At the foot of a robot's arm, this block joins guide tube and piston rod and houses the gears that turn the tool. Coordinates start at the tube's axis and the block's underside. The 19.05 mm tube ends at z 35, with a 5 mm pin along x at z 42.5. The rod's M8 is at (0, -35). A pinion, 20 mm over its teeth, 12 wide about z 21, stands at (10, 0) in bushes 20.5 and 11 mm outside. It meets a 12 mm rack along y at x -3, z 21, with a 15 x 20 mm bush at the rear and an M24 x 1 air barrel seated at y -50. The lower pinion bush has a collar, 24.6 x 2 mm, flush with the underside; a 13 mm washer with an M4 screw at (10, 17) laps over it from below and keeps the bush in. On top sit a latch post, M6 at (13, 27), a switch dog, M3 at (17, -43) and (17, -31), and an M5 air fitting for the barrel's inner end. An absorber strikes (-9, 27) with 650 N. A pipe holder needs M4 at y ±17, z 32 on the +x side. 400 a year.

Bores from five sides have to agree with each other, so I mill the block from 6061-T6, 43 x 86 x 50 mm.

The height follows from what is stacked beside the tube's axis. The pinion's bore is 20.5 mm up to z 27.5, so the teeth clear it by 0.25 mm and the pinion goes in from below. The upper bush's seat ends at z 33.2. Then come 1.8 mm of metal and the tube's seat, 15 mm deep. Both pinion seats are bored in one set-up to keep them in line.

The tube's seat is 19.005 mm for a press fit, and the pin passes right through block and tube. The rack's bore lies 13 mm from the pinion's axis and breaks into its bore, where the teeth mesh. At the front it opens into the barrel's threaded recess, 9 mm deep, and a 2.5 mm hole brings air down to it from the M5 port. The rear end at y 36 gives the absorber solid metal to land on.

The part in build123d (millimetres):

```python
"""Wrist block. Joins guide tube and piston rod, and houses the wrist's rack and pinion."""

import math
from collections import namedtuple
from build123d import *

X, Y, Z = Vector(1, 0, 0), Vector(0, 1, 0), Vector(0, 0, 1)
CUT = Mode.SUBTRACT
SIDES = (-1, 1)
TIGHT = 0.02
PRESS = 0.045
LEAD_IN = 0.5
COLLAR_H = 2
POINT = 140  # the drills' point angle
COARSE = {3: 0.5, 4: 0.7, 5: 0.8, 6: 1, 8: 1.25, 10: 1.5, 12: 1.75, 16: 2}
GUIDE_D = 19.05
GUIDE_Z = (443, 1146)
CROSS_PIN_Z = 450.5
CYLINDER_Y = -35
ROD_THREADS = (12, 29)
LATCH_AT = (13, 27)
HOLDER_SCREWS = [(s * 17, 440) for s in SIDES]
WRIST_Z = 408
WRIST_H = 50
WRIST_X = (-18, 25)
WRIST_Y = (-50, 36)
PINION_X = 10
RACK_X = -3
RACK_Z = 21
RACK_D = 12
TEETH_W = 12
BARREL_THREAD = 24
RECESS = 9
RECESS_Y = WRIST_Y[0] + RECESS
LOWER_BUSH_D = 20.5
UPPER_BUSH_D = 11
TAIL_BUSH_D = 15
TAIL_BUSH_L = 20
WRIST_PORT, WRIST_RETAINER, DOG_SCREWS = (-11, -43), (PINION_X, 17), [(17, -43), (17, -31)]
Drilling = namedtuple("Drilling", "kind at way d depth through pitch floor")


def plain(at, way, d, depth, through=True):
    """A drilled hole; way points into the metal."""
    return Drilling("plain", Vector(at), way, d, depth, through, 0, depth)


def recess(at, way, d, depth):
    """A flat-bottomed hole that fits nothing."""
    return Drilling("recess", Vector(at), way, d, depth, False, 0, depth)


def fitted(at, way, d, depth, through=False):
    """A reamed or bored H7 hole with a lead-in."""
    return Drilling("fitted", Vector(at), way, d, depth, through, 0, depth)


def tapped(at, way, d, depth, through=False, pitch=None, floor=None):
    """A thread; a blind one is drilled three pitches deeper, or ends in a flat floor."""
    pitch = pitch or COARSE[d]
    return Drilling("socket" if floor else "tapped", Vector(at), way, d, depth, through, pitch, floor or depth + 3 * pitch * (not through))


def core_size(hole):
    return round(hole.d - hole.pitch + 0.01, 1)


def drill(*holes):
    """Cuts these holes in the part that is being built."""
    for h in holes:
        r, core, tip = h.d / 2, core_size(h) / 2, math.tan(math.radians(90 - POINT / 2))
        wall = [(r + LEAD_IN, 0), (r, LEAD_IN)] if h.kind == "fitted" else [(r, 0)]
        wall.append((r, h.depth))
        if h.floor > h.depth:
            wall += [(core, h.depth), (core, h.floor)]
        pointed = h.kind in ("plain", "tapped") and not h.through
        wall.append((0, h.floor + pointed * wall[-1][0] * tip))
        turn([(0, 0), *wall], Plane(h.at, z_dir=h.way), CUT)


def notch(x, y, z, way):
    """A step or groove right across the part, given as a box; way is that of the cutter, into the metal."""
    block(x, y, z, CUT)


def outline(points):
    """A closed sketch through points (u, v) or (u, v, corner radius)."""
    flat = [p[:2] for p in points]
    if sum(a[0] * b[1] - a[1] * b[0] for a, b in zip(flat, flat[1:] + flat[:1])) < 0:
        flat.reverse()
    with BuildSketch() as sketch:
        Polygon(*flat, align=None)
        for u, v, *radius in points:
            if radius and radius[0]:
                fillet(sketch.vertices().sort_by_distance((u, v, 0))[0], radius[0])
    return sketch.sketch


def oblong(u, v, radius=0):
    return [(u[0], v[0], radius), (u[1], v[0], radius), (u[1], v[1], radius), (u[0], v[1], radius)]


def pad(plane, points, start, end, mode=Mode.ADD, draft=0):
    """Extrudes an outline along the plane's normal."""
    face = plane.offset(start) * outline(points).face()
    if end < start:
        face = -face
    extrude(face, abs(end - start), taper=draft, mode=mode)


def block(x, y, z, mode=Mode.ADD, radius=0):
    pad(Plane.XY, oblong(x, y, radius), *z, mode)


def turn(profile, plane=Plane.XY, mode=Mode.ADD):
    """Revolves (radius, height) points about the plane's normal."""
    revolve(plane * (Plane.XZ * outline(profile)), Axis(plane.origin, plane.z_dir), mode=mode)


(x0, x1), (y0, y1), h, gear = WRIST_X, WRIST_Y, WRIST_H, RACK_Z + TEETH_W / 2
with BuildPart() as part:
    block(WRIST_X, WRIST_Y, (0, h))
    notch(WRIST_X, (y0, -30), (0, 5), Z)
    drill(recess((PINION_X, 0, 0), Z, 25, COLLAR_H), tapped((*WRIST_RETAINER, 0), Z, 4, 9),
          fitted((PINION_X, 0, COLLAR_H), Z, LOWER_BUSH_D, gear + 0.5 - COLLAR_H), fitted((PINION_X, 0, gear + 0.5), Z, UPPER_BUSH_D, 5.7),
          fitted((0, 0, h), -Z, GUIDE_D - PRESS, WRIST_Z + h - GUIDE_Z[0]), tapped((0, CYLINDER_Y, h), -Z, 8, ROD_THREADS[0] + 1),
          tapped((*LATCH_AT, h), -Z, 6, 11), *[tapped((x, y, h), -Z, 3, 7) for x, y in DOG_SCREWS],
          tapped((*WRIST_PORT, h), -Z, 5, 6), plain((*WRIST_PORT, h), -Z, 2.5, h - RACK_Z - 6),
          tapped((RACK_X, y0, RACK_Z), Y, BARREL_THREAD, RECESS - 1.5, pitch=1, floor=RECESS),
          fitted((RACK_X, RECESS_Y, RACK_Z), Y, RACK_D, y1 - RECESS_Y, True), fitted((RACK_X, y1, RACK_Z), -Y, TAIL_BUSH_D, TAIL_BUSH_L),
          fitted((x1, 0, CROSS_PIN_Z - WRIST_Z), -X, 5 - TIGHT, x1 - x0, True), *[tapped((x1, y, z - WRIST_Z), -X, 4, 8) for y, z in HOLDER_SCREWS])

result = part.part
```
